In a robot's wrist, a small gear shaft runs in two ball bearings, and these must be held well apart.

- Both bearings measure 8 × 19 × 6 mm. Their inner rings are about 11.5 mm across outside, and their outer rings start at about 15.5 mm.
- They sit in a bore of 19.02 mm, 27 mm deep from its open end to a shoulder. One rests on the shoulder; the other ends flush with the open end.
- The 8 mm shaft turns at up to 6,000 rpm and must touch nothing between the bearings.
- The part stands still and passes light axial thrust from one outer ring to the other.
- Grease may be present. 400 are needed a year.

What remains between the bearings is 27 - 2 × 6 = 15 mm, and that is the length of this plain ring.

It may press only on the outer rings. A bore of 16 mm keeps it outside their inner edge at 15.5 mm, and more than 2 mm away from the turning inner rings. Outside it measures 18.9 mm, so it drops into the 19.02 mm bore by hand. The wall is 1.45 mm thick, enough for light thrust.

The ring is turned from 7075-T6 bar, with its edges broken by 0.5 mm, which leaves a land 0.45 mm wide at each end. A separate spacer lets the housing's bore run straight through to its shoulder, so both bearing seats are cut in one pass and stay in line.

The part in build123d (millimetres):

```python
"""Bearing spacer."""

import math
from collections import namedtuple
from itertools import groupby
from build123d import *

STOCK = 3  # on cast faces that are machined
LEAD = 0.5  # lead-in chamfers
FORE_DECK = 50
SMALL_BEARING = (8, 19, 6)
GROOVE_DEPTH, GROOVE_R, GROOVE_TIP_R = 2.16, 1.65, 0.5  # HTD 5M pulley groove
MITRE_MOUNT = 23


def facing(normal, x_dir):
    return lambda x=0, y=0, z=0: Plane((x, y, z), x_dir, normal)


top = facing((0, 0, 1), (1, 0, 0))


def polar(r, angle, x=0, y=0):
    return x + r * math.cos(math.radians(angle)), y + r * math.sin(math.radians(angle))


def corners(w, h, x=0, y=0):
    return [(x + w / 2, y - h / 2), (x + w / 2, y + h / 2), (x - w / 2, y + h / 2), (x - w / 2, y - h / 2)]


def oblong(w, h, r, x=0, y=0):
    """The corner circles of a rounded rectangle."""
    return [(*p, r) for p in corners(w - 2 * r, h - 2 * r, x, y)]


def arcs(circles):
    """The arcs (x, y, radius, from, to) of a band drawn taut anticlockwise round circles."""
    leave = [math.degrees(math.atan2(v - y, u - x) - math.acos((r - s) / math.hypot(u - x, v - y)))
             for (x, y, r), (u, v, s) in zip(circles, circles[1:] + circles[:1])]
    return [(*c, leave[k - 1], leave[k - 1] + (leave[k] - leave[k - 1]) % 360) for k, c in enumerate(circles)]


def band(circles, cubic=False):
    """That band as a wire; with cubic corners for a smooth loft."""
    if len(circles) == 1:
        return Wire.make_circle(circles[0][2], top(*circles[0][:2]))
    bends = []
    for x, y, r, a, b in arcs(circles):
        start, end, arm = polar(r, a, x, y), polar(r, b, x, y), 4 / 3 * r * math.tan(math.radians(b - a) / 4)
        bends.append(Edge.make_bezier(start, polar(arm, a + 90, *start), polar(arm, b - 90, *end), end) if cubic
                     else Edge.make_three_point_arc(start, polar(r, (a + b) / 2, x, y), end))
    return Wire([e for p, q in zip(bends, bends[1:] + bends[:1]) for e in (p, Edge.make_line(p @ 1, q @ 0))])


def prism(plane, circles, height):
    return Solid.extrude(plane * Face(band(circles)), plane.z_dir * height)


def disc(d, x=0, y=0):
    return [(x, y, d / 2)]


POINT = 0.182
Flat = namedtuple("Flat", "name at width height over", defaults=[STOCK + 1])
Pocket = namedtuple("Pocket", "name at circles depth over cored", defaults=[0, False])
Bore = namedtuple("Bore", "name at d depth cored fit", defaults=[0, True])
Spigot = namedtuple("Spigot", "name at d outside over")
BackFace = namedtuple("BackFace", "name at d hole wall")  # the far side of a wall, reached through its hole
Tapped = namedtuple("Tapped", "name at points d depth through pitch", defaults=[False, None])
Teeth = namedtuple("Teeth", "name at count tip depth")  # grooves of a timing pulley, the first on x
Flanks = namedtuple("Flanks", "name at length gap depth")  # both inner faces of a fork, which run along x
PITCH = {3: 0.5, 4: 0.7, 5: 0.8, 6: 1, 8: 1.25, 10: 1.5, 12: 1.75}
BACK_STOCK = 5


def spun(plane, profile):
    """A solid of revolution about the plane's normal, from (radius, height) corners."""
    return plane * Solid.revolve(Face(Wire.make_polygon([(r, 0, z) for r, z in profile])), 360, Axis.Z)


def tap_sizes(f):
    """Pitch, tap drill, depth of the tap and depth of the drill's full diameter."""
    pitch = f.pitch or PITCH[f.d]
    return pitch, f.d - pitch, f.depth + 2.2 * pitch * f.through, f.depth + (3.9 if f.through else 2) * pitch


def groove_centres(tip):
    """The centres of a pulley groove's floor, and of the round that leads from it into the tooth tip on +y."""
    floor, corner = tip - GROOVE_DEPTH + GROOVE_R, tip - 0.95 * GROOVE_TIP_R
    x = (corner ** 2 + floor ** 2 - (GROOVE_R + GROOVE_TIP_R) ** 2) / (2 * floor)
    return Vector(floor, 0), Vector(x, math.sqrt(corner ** 2 - x ** 2))


def groove(tip):
    floor, corner = groove_centres(tip)
    inward, outward = (floor - corner).normalized(), corner.normalized()
    upper = [corner + v.normalized() * GROOVE_TIP_R for v in (outward, outward + inward, inward)]
    lower = [Vector(p.X, -p.Y) for p in upper[::-1]]
    bends = [Edge.make_three_point_arc(*points) for points in (upper, (upper[-1], (tip - GROOVE_DEPTH, 0), lower[0]), lower)]
    return Face(Wire([*bends, Edge.make_three_point_arc(lower[-1], (tip + 1, 0), upper[0])]))


def removed(f):
    """The solids that a feature takes away."""
    if isinstance(f, Flat):
        return [prism(f.at, oblong(f.width, f.height, 1), f.over)]
    if isinstance(f, Pocket):
        return [prism(f.at.offset(-f.depth), f.circles, f.depth + f.over)]
    if isinstance(f, Spigot):
        return [spun(f.at, [(f.d / 2, 0), (f.outside / 2, 0), (f.outside / 2, f.over), (f.d / 2 - LEAD, f.over), (f.d / 2, f.over - LEAD)])]
    if isinstance(f, BackFace):
        return [prism(f.at, disc(f.d), -BACK_STOCK)]
    if isinstance(f, Teeth):
        first = Solid.extrude(groove(f.tip), (0, 0, -f.depth))
        return [f.at * Rot(0, 0, 360 * k / f.count) * first for k in range(f.count)]
    if isinstance(f, Flanks):
        return [prism(f.at, oblong(f.length, f.gap, 10), -f.depth)]
    r = f.d / 2
    if isinstance(f, Bore):
        return [spun(f.at, [(0, 0), *([(r + LEAD, 0), (r, -LEAD)] if f.fit else [(r, 0)]), (r, -f.depth), (0, -f.depth)])]
    if isinstance(f, Tapped):
        _, drill, tapped, drilled = tap_sizes(f)
        profile = [(0, 0), (r, 0), (r, -tapped), (drill / 2, -tapped), (drill / 2, -drilled), (0, -drilled - POINT * drill)]
    elif not f.depth:
        profile = [(0, f.over), (f.seat / 2, f.over), (f.seat / 2, 0), (0, 0)]
    else:
        mouth = [(0, f.over), (f.seat / 2, f.over), (f.seat / 2, 0), (r, 0)] if f.seat else [(0, 0), (f.sink / 2, 0), (r, r - f.sink / 2)] if f.sink else [(0, 0), (r, 0)]
        tip = [(r - 0.1, -f.depth), (r - 0.1, -f.depth - 0.6), (0, -f.depth - 0.6 - POINT * (f.d - 0.2))] if f.ream else [(0, -f.depth - f.point * f.d)]
        profile = [*mouth, (r, -f.depth), *tip]
    return [spun(f.at.shift_origin(f.at.from_local_coords(p)), profile) for p in f.points]


def machine(features):
    """Takes the features away, one set-up at a time."""
    for _, side in groupby(features, lambda feature: feature.at.z_dir):
        add([solid for feature in side for solid in removed(feature)], mode=Mode.SUBTRACT, clean=False)


Turned = namedtuple("Turned", "outside inside cuts cone", defaults=[(), (), ()])  # cone: the step that enters a lip seal, and the length of its lead-in
CONE_SLOPE = 0.57  # under the 30 degrees of ISO 6194


def contour(piece, inside=False):
    """The (radius, z) corners of a row of steps, with every edge that stands out chamfered."""
    steps, way, z, points = piece.inside if inside else piece.outside, -1 if inside else 1, 0, []
    for k, (d, length) in enumerate(steps):
        for end, at, other in ((1, z, k - 1), (-1, z + length, k + 1)):
            fall = way * (d - steps[other][0]) / 2 if 0 <= other < len(steps) else 2
            rise = run = LEAD if min(fall, length) >= 2 else 0.3
            if piece.cone[:1] == (k,) and end == way == 1:
                rise, run = CONE_SLOPE * piece.cone[1], piece.cone[1]
            points += [(d / 2 - way * rise, at), (d / 2, at + end * run)][::end] if fall > 0 else [(d / 2, at)]
        z += length
    return points


def length_of(piece):
    return sum(length for _, length in piece.outside)


CARTRIDGE_BORE = FORE_DECK - MITRE_MOUNT
BEARING_SPACER = Turned([(18.9, CARTRIDGE_BORE - 2 * SMALL_BEARING[2])], [(16, CARTRIDGE_BORE - 2 * SMALL_BEARING[2])])
piece = BEARING_SPACER

with BuildPart() as part:
    with BuildSketch(Plane.XZ):
        Polygon(*contour(piece), *(contour(piece, True)[::-1] or [(0, length_of(piece)), (0, 0)]), align=None)
    revolve()
    machine(piece.cuts)

result = part.part
```
